Design the foot of a 2 m welding robot. Datum: floor level and the vertical turning axis, x forward, y left.

- Floor: four M16 anchors on a 335 mm square; 12 mm locating pins at (170, ±128).
- Turning reducer: 160 mm output seated at height 96, held from below by nine M12 screws on a 132 mm circle, in threes 24° apart about 30°, 150° and 270°. A 65 mm cable tube is pressed in at its centre. The reducer's old grease leaves through the output's face at (0, 70.9).
- Turret: turns above height 164, and within 264 mm across down to 105.
- Cables: 22 and 15 mm bundles run under the reducer to a connector plate at x = -302, 284 wide, heights 8 to 143.
- Turning stop: at height 148, a 16 mm pin at x = -286 and two M16 screws at (-268, ±45); 11 kN, horizontal.
- Battery cover: 114 × 94, on the left at y = 148, centred at x = -234, height 82.

Loads: 3.1 kN m overturning, 2.2 kN m turning. Water drips in. 1,500 a year.

The piece has to be stiff and enclose rooms for the reducer and the cables, and its weight does no harm on the floor. So it is cast iron, sand cast upright with one core for the cable rooms, with 1.5° draft and 3 mm left on the main machined faces. The rear face and the battery cover's pad are drawn without draft, and the pad overhangs the wall below it by 5 mm, so the core's prints cover both and reach down to the parting, at height 5.

A 20 mm deck separates the reducer's well from the cable room. It thickens to 24 mm where the nine M12 screws clamp. A recess 4 mm deep centres the output. A 230 mm hatch in the floor lets a hand and a key reach those screws and the cable ties.

Overturning across a corner puts about 3.1 / (0.335 × √2) = 6.5 kN on one anchor. The foot is 375 mm square and 22 mm thick under their heads. The drum's wall is 18 mm thick at its top.

Under the stop the roof is 26 mm thick, which gives its M16 screws 22 mm of thread. An 8 mm hole through the drum drains the well. Water that drips down the cable tube leaves by a 4 mm hole in the hatch's cover. The foot lies flat on the floor and would shut that water in the recess under the cover, so a groove 8 mm wide and 3 mm deep leads from the recess to the front edge.

The part in CadQuery (millimetres):

```python
"""Base."""

import math
import cadquery as cq


def top(z, x=0, y=0):
    return cq.Plane((x, y, z), (1, 0, 0), (0, 0, 1))


def under(z, x=0, y=0):
    return cq.Plane((x, y, z), (1, 0, 0), (0, 0, -1))


def left(y, x=0, z=0):
    return cq.Plane((x, y, z), (1, 0, 0), (0, 1, 0))


def rear(x, y=0, z=0):
    return cq.Plane((x, y, z), (0, -1, 0), (-1, 0, 0))


def offset(plane, distance):
    """The plane, moved along its own normal."""
    return cq.Plane(plane.toWorldCoords((0, 0, distance)), plane.xDir, plane.zDir)


def polar(radius, angle):
    return (radius * math.cos(math.radians(angle)), radius * math.sin(math.radians(angle)))


def ring(diameter, count, start=0):
    """Spots evenly spaced on a bolt circle."""
    return tuple(polar(diameter / 2, start + 360 * k / count) for k in range(count))


def clusters(diameter, count, each, step, start=0):
    """Spots on a bolt circle, in evenly spaced groups."""
    return tuple(polar(diameter / 2, start + 360 * k / count + step * (i - (each - 1) / 2)) for k in range(count) for i in range(each))


def grid(xs, ys):
    return tuple((x, y) for x in xs for y in ys)


class Thread:
    def __init__(self, pitch, drill, clear, head, key, counterbore):
        self.pitch, self.drill, self.clear = pitch, drill, clear
        self.head, self.key, self.counterbore = head, key, counterbore


G18 = 9.73  # G 1/8 pipe thread
THREAD = {
    3: Thread(0.5, 2.5, 3.4, 5.5, 2.5, 6.5), 4: Thread(0.7, 3.3, 4.5, 7, 3, 8), 5: Thread(0.8, 4.2, 5.5, 8.5, 4, 10),
    6: Thread(1, 5, 6.6, 10, 5, 11), 8: Thread(1.25, 6.8, 9, 13, 6, 15), 10: Thread(1.5, 8.5, 11, 16, 8, 18),
    12: Thread(1.75, 10.2, 13.5, 18, 10, 20), 16: Thread(2, 14, 17.5, 24, 14, 26), G18: Thread(0.907, 8.8, 10, 14, 5, 16),
}


class Bolts:
    """A set of screws. The plane is the mouth of the tapped holes; grip is what lies between it and the heads."""

    def __init__(self, size, length, grip, spots, plane):
        self.size, self.length, self.grip = size, length, grip
        self.spots, self.plane = spots, plane

    @property
    def tapped(self):
        return self.length - self.grip + 2 * THREAD[self.size].pitch

    @property
    def drilled(self):
        return self.tapped + 3 * THREAD[self.size].pitch


class Gear:
    def __init__(self, module, teeth):
        self.module, self.teeth = module, teeth

    @property
    def radius(self):
        return self.module * self.teeth / 2


class Cycloid:
    """A two-stage cycloidal reducer. z = 0 is the seat of its case; the output face is at z = high."""

    def __init__(self, flange, thick, pilot, sunk, carrier, bore, high, sun, crank, face, pins):
        self.flange, self.thick, self.pilot, self.sunk = flange, thick, pilot, sunk
        self.carrier, self.bore, self.high = carrier, bore, high
        self.sun, self.crank, self.face, self.pins = sun, crank, face, pins


DRAFT = 1.5  # degrees on castings
STOCK = 3
LEAD_IN = 0.8
CENTRE = ((0, 0),)
HOME_HOLE = (4, 7)  # one on each side of a joint: a two-pin gauge enters both at its home position
S_UNIT = Cycloid(250, 24, 210, 14, 160, 75, 48, Gear(1.75, 48), Gear(1.75, 33), 10, 52)
S_CRANKS = 30
CARRIER_SEAT, CARRIER_PLAY = 4, 0.06  # depth and oversize of the recess that centres a reducer's output; no mesh depends on it
FOOT, FOOT_HIGH, FOOT_CORNER, ANCHORS, ANCHOR_HOLE, ANCHOR_SPOT = 375, 24, 16, 335, 18, 32  # four M16 anchors
ANCHOR_SPOTS = grid((-ANCHORS / 2, ANCHORS / 2), (-ANCHORS / 2, ANCHORS / 2))
LOCATING_HOLE, LOCATING_SPOTS = 12, ((170, -128), (170, 128))
DRUM_R, DRUM_HIGH, DRUM_WALL = 194, 160, 18
BASE_PARTING, BASE_FLOOR, DECK = 5, 20, (74, 94)
DECK_PLUGS = Bolts(8, 10, 0, grid((-36, 36), (-100, 100)), top(DECK[1]))  # their holes hold the base on the mill
WELL_DRAIN = (8, 36)  # lets water out of the reducer's well
WELL_DRAIN_AT = cq.Plane((*polar(DRUM_R - 2, 70), DECK[1] + 3.5), (*polar(1, 160), 0), (*polar(1, 70), 0))
BOX_REAR, BOX_HALF, BOX_HIGH, BOX_WALL, BOX_FRAME = -302, 147, 146, 13, 24
BOX_WINDOW = (-116, 28, 116, 120, 14)
GASKET_WIDE = 5
GASKET_SEAT = 1.4
S_OUTPUT_Z = 96
BASE_HATCH, BOTTOM_RECESS = 230, (272, 8)
BOTTOM_GROOVE, BOTTOM_GROOVE_DEEP = (130, 200, 8), 3  # lets water out of the recess, past the front edge
DECK_PAD_Z = DECK[0] - 2
BATTERY_AT = left(BOX_HALF + 1, -234, 82)
BATTERY_WINDOW, BATTERY_LID = (-42, -39, 42, 39, 4), (-57, -47, 57, 47, 8)
STOP_AT = top(BOX_HIGH + 2, -286)  # pivot of the stop dog
STOP_BLOCK = (-14, -61, 34, 61, 5)
DOG_PIN = (16, 70)
DOG_PIN_DEEP = 20
S_OUTPUT_BOLTS = Bolts(12, 45, S_OUTPUT_Z - DECK_PAD_Z, clusters(132, 3, 3, 24, S_CRANKS + 60), under(S_OUTPUT_Z))
BOTTOM_BOLTS = Bolts(5, 8, 2, ring(252, 6, 30), under(BOTTOM_RECESS[1]))
HARNESS_SPAN = 60
BASE_CLAMPS = tuple(
    Bolts(6, 12, 2, grid((-HARNESS_SPAN / 2, HARNESS_SPAN / 2), (0,)), under(54, *polar(radius, angle)).rotated((0, 0, 270 - angle)))
    for radius, angle in ((98, 180), (94, 30)))
PLATE_BOLTS = Bolts(6, 16, 5, grid((-130, -44, 44, 130), (17, 132)), rear(BOX_REAR))
BATTERY_BOLTS = Bolts(4, 8, 2, grid((-52, 52), (-36, 36)), BATTERY_AT)
STOP_BOLTS, STOP_ROOF = Bolts(16, 65, 43, grid((18,), (-45, 45)), STOP_AT), BOX_FRAME + 4
S_OUTLET, S_OUTLET_Y = Bolts(G18, 8, 0, CENTRE, left(DRUM_R - 3, 0, sum(DECK) / 2)), S_UNIT.sun.radius + S_UNIT.crank.radius
S_OUTLET_DEEP, S_OUTLET_DROP = S_OUTLET.plane.origin.y - S_OUTLET_Y, S_OUTPUT_Z - S_OUTLET.plane.origin.z + 5
EARTH_BAR = (76, 9, 9)
EARTH_PAD = (-42, -8, 42, 8, 6)
EARTH_BAR_BOLTS = Bolts(4, 20, EARTH_BAR[2], grid((-33, 33), (0,)), rear(-212, 0, 106))
EARTH_THREAD = Bolts(8, 12, 0, CENTRE, top(FOOT_HIGH - 2, 132, 172))  # for the cell's earth strap
BASE_HOME = left(DRUM_R - 4, 0, 148)
CABLE_TUBE_D = 65
S_OUTPUT_SEAT = ((S_UNIT.carrier + CARRIER_PLAY, CARRIER_SEAT), (70, CARRIER_SEAT + 4), (CABLE_TUBE_D, 30))


def disc(plane, diameter):
    return cq.Workplane(plane).circle(diameter / 2)


def rounded(plane, rectangle, inset=0):
    """The outline of a rectangle (x0, y0, x1, y1, corner radius)."""
    x0, y0, x1, y1, r = rectangle
    x0, y0, x1, y1, r = x0 + inset, y0 + inset, x1 - inset, y1 - inset, r - inset
    k = r * (1 - math.sqrt(0.5))
    return (
        cq.Workplane(plane)
        .moveTo(x0 + r, y0)
        .lineTo(x1 - r, y0).threePointArc((x1 - k, y0 + k), (x1, y0 + r))
        .lineTo(x1, y1 - r).threePointArc((x1 - k, y1 - k), (x1 - r, y1))
        .lineTo(x0 + r, y1).threePointArc((x0 + k, y1 - k), (x0, y1 - r))
        .lineTo(x0, y0 + r).threePointArc((x0 + k, y0 + k), (x0 + r, y0))
        .close()
    )


def slab(sketch, high, edge=0):
    """An outline raised from its plane with draft, its far edge rounded."""
    block = sketch.extrude(high, taper=DRAFT)
    if edge:
        far = cq.selectors.DirectionMinMaxSelector(sketch.plane.zDir)
        block = block.faces(far).edges().fillet(edge)
    return block


def sink(plane, points, spots=CENTRE):
    """A cutter of round shape, given as (radius, z) from its mouth inward, at each spot."""
    profile = [(0, points[0][1]), *points, (0, points[-1][1])]
    cutter = cq.Workplane("XZ").polyline(profile).close().revolve(360, (0, 0), (0, 1)).val()
    return cq.Workplane(plane).newObject([cutter.moved(plane.location * cq.Location(cq.Vector(*spot))) for spot in spots])


def bore(plane, diameter, depth, spots=CENTRE, above=0):
    return sink(plane, [(diameter / 2, above), (diameter / 2, -depth)], spots)


def seat(plane, steps, spots=CENTRE):
    """A stepped bore, (diameter, depth) from the widest on, with a lead-in at its mouth."""
    points, z = [(steps[0][0] / 2 + LEAD_IN, 0)], -LEAD_IN
    for diameter, depth in steps:
        points += [(diameter / 2, z), (diameter / 2, -depth)]
        z = -depth
    return sink(plane, points, spots)


def skim(sketch):
    """What is machined off a cast face, down to the plane."""
    return sketch.extrude(STOCK + 2)


def tap(bolts, through=0, drilled=0):
    """Tapped holes: the thread at its major diameter, and the tap drill beyond it."""
    r, core = bolts.size / 2, THREAD[bolts.size].drill / 2
    blind = [(r, -bolts.tapped), (core, -bolts.tapped), (core, -(drilled or bolts.drilled))]
    return sink(bolts.plane, [(r, 0)] + ([(r, -through)] if through else blind), bolts.spots)


def clear(bolts):
    """Clearance holes through the grip."""
    return bore(bolts.plane, THREAD[bolts.size].clear, 0, bolts.spots, above=bolts.grip)


def base_casting():
    parting, foot = top(BASE_PARTING), (-FOOT / 2, -FOOT / 2, FOOT / 2, FOOT / 2, FOOT_CORNER)
    box = (BOX_REAR - 2 * STOCK, -BOX_HALF, -60, BOX_HALF, 10)
    base = (
        slab(disc(parting, 2 * DRUM_R), DRUM_HIGH - BASE_PARTING, 4)
        .union(slab(rounded(parting, box), BOX_HIGH - BASE_PARTING, 5))
        # The seam between drum and box
        .edges(cq.selectors.BoxSelector((-180, -160, FOOT_HIGH), (-100, 160, BOX_HIGH + 4)))
        .fillet(8)
    )
    cove = (
        base.union(disc(top(0), 2 * FOOT).extrude(FOOT_HIGH))
        .edges(cq.selectors.BoxSelector((-320, -200, FOOT_HIGH - 2), (200, 200, FOOT_HIGH + 2), boundingbox=True))
        .fillet(5)
        .intersect(rounded(parting, foot, 4).extrude(FOOT_HIGH + 5))
    )
    base = (
        base.union(cove)
        .cut(skim(disc(rear(BOX_REAR - STOCK), 2 * FOOT)))
        .union(slab(rounded(parting, foot), FOOT_HIGH - BASE_PARTING, 3))
        .union(slab(rounded(under(BASE_PARTING), foot), BASE_PARTING + STOCK))
        .union(slab(disc(under(BASE_PARTING), 2 * DRUM_R), BASE_PARTING + STOCK))
    )

    # Well for the reducer, and under its deck the cable room
    inside = 2 * (DRUM_R - DRUM_WALL - 4)
    middle = (BASE_FLOOR + DECK[0]) / 2
    room = (BOX_REAR + BOX_FRAME, BOX_WALL + 2 - BOX_HALF, 4 - DRUM_R, BOX_HALF - BOX_WALL - 2, 12)
    base = (
        base.cut(slab(disc(under(DRUM_HIGH + 1), inside), DRUM_HIGH + 1 - DECK[1], 8))
        .union(slab(disc(top(DECK[1]), S_UNIT.carrier + 30), S_OUTPUT_Z + CARRIER_SEAT + STOCK - DECK[1]))
        .cut(
            slab(disc(top(middle), inside), DECK[0] - middle, 8)
            .union(slab(disc(under(middle), inside), middle - BASE_FLOOR, 8))
        )
        .cut(
            slab(rounded(top(middle), room), BOX_HIGH - BOX_FRAME - middle, 6)
            .union(slab(rounded(under(middle), room), middle - BASE_FLOOR + 2, 6))
        )
        .cut(rounded(rear(-120), (-70, BASE_FLOOR + 1, 70, DECK[0] - 1, 12)).extrude(90))
        .cut(rounded(rear(BOX_REAR + BOX_FRAME + 8), BOX_WINDOW).extrude(2 * BOX_FRAME))
        .cut(bore(top(BASE_FLOOR + 1), BASE_HATCH, 2 * BASE_FLOOR))
        .union(slab(disc(under(DECK[0]), S_UNIT.carrier), 2 + STOCK))
    )
    for clamp in BASE_CLAMPS:
        drop = DECK[0] - clamp.plane.origin.z
        base = base.union(slab(rounded(offset(clamp.plane, -drop), (-39, -10, 39, 10, 6)), drop + STOCK))
    base = base.cut(bore(top(DRUM_HIGH), CABLE_TUBE_D - 2 * STOCK, DRUM_HIGH - middle))

    # Pads for the earth bar, the stop block and the battery cover
    return (
        base.union(rounded(offset(EARTH_BAR_BOLTS.plane, STOCK), EARTH_PAD).extrude(-28))
        .union(slab(rounded(offset(STOP_AT, -8), STOP_BLOCK), 8 + STOCK))
        .union(rounded(offset(BATTERY_AT, -8), BATTERY_LID).extrude(8 + STOCK))
        .cut(rounded(offset(BATTERY_AT, -32), BATTERY_WINDOW).extrude(40))
    )


groove_start, groove_end, groove_wide = BOTTOM_GROOVE
groove = (
    cq.Workplane("XY")
    .moveTo((groove_start + groove_end) / 2, 0)
    .slot2D(groove_end - groove_start + groove_wide, groove_wide)
    .extrude(BOTTOM_GROOVE_DEEP)
)

base = (
    base_casting()
    .cut(skim(disc(under(0), 2 * FOOT)))
    .cut(bore(under(0), *BOTTOM_RECESS))
    .cut(groove)
    .cut(skim(disc(under(DECK_PAD_Z), S_UNIT.carrier + 4)))
)
for clamp in BASE_CLAMPS:
    base = base.cut(skim(rounded(clamp.plane, (-47, -10, 47, 10, 9))))
base = (
    base.cut(skim(disc(top(S_OUTPUT_Z + CARRIER_SEAT), S_UNIT.carrier + 40)))
    .cut(seat(top(S_OUTPUT_Z + CARRIER_SEAT), S_OUTPUT_SEAT))
    .cut(clear(S_OUTPUT_BOLTS))
    .cut(bore(top(FOOT_HIGH), ANCHOR_SPOT, 2, ANCHOR_SPOTS))
    .cut(bore(top(FOOT_HIGH), ANCHOR_HOLE, FOOT_HIGH, ANCHOR_SPOTS))
    .cut(bore(top(FOOT_HIGH), LOCATING_HOLE, FOOT_HIGH, LOCATING_SPOTS))
    .cut(tap(DECK_PLUGS, drilled=DECK[1] - DECK[0]))
    .cut(bore(WELL_DRAIN_AT, *WELL_DRAIN))
    .cut(skim(disc(rear(BOX_REAR), 2 * FOOT)))
    .cut(skim(disc(STOP_AT, 160)))
    .cut(skim(rounded(EARTH_BAR_BOLTS.plane, EARTH_PAD)))
    .cut(skim(rounded(BATTERY_AT, (-60, -50, 60, 50, 1))))
)
for face, window in ((PLATE_BOLTS.plane, BOX_WINDOW), (BATTERY_AT, BATTERY_WINDOW)):
    base = base.cut(rounded(face, window, -GASKET_WIDE).extrude(-GASKET_SEAT))
base = (
    base.cut(bore(STOP_AT, DOG_PIN[0], DOG_PIN_DEEP))
    .cut(bore(EARTH_THREAD.plane, 20, 0, above=3))
    .cut(bore(S_OUTLET.plane, THREAD[G18].counterbore, 0, above=3))
    .cut(bore(top(S_OUTPUT_Z, 0, S_OUTLET_Y), THREAD[G18].clear, S_OUTLET_DROP))
    .cut(tap(S_OUTLET, drilled=S_OUTLET_DEEP))
    .cut(bore(BASE_HOME, *HOME_HOLE, above=3))
    .cut(tap(BOTTOM_BOLTS, through=BASE_FLOOR - BOTTOM_RECESS[1]))
    .cut(tap(STOP_BOLTS, through=STOP_ROOF))
)
for bolts in (*BASE_CLAMPS, PLATE_BOLTS, BATTERY_BOLTS, EARTH_BAR_BOLTS, EARTH_THREAD):
    base = base.cut(tap(bolts))

result = base
```
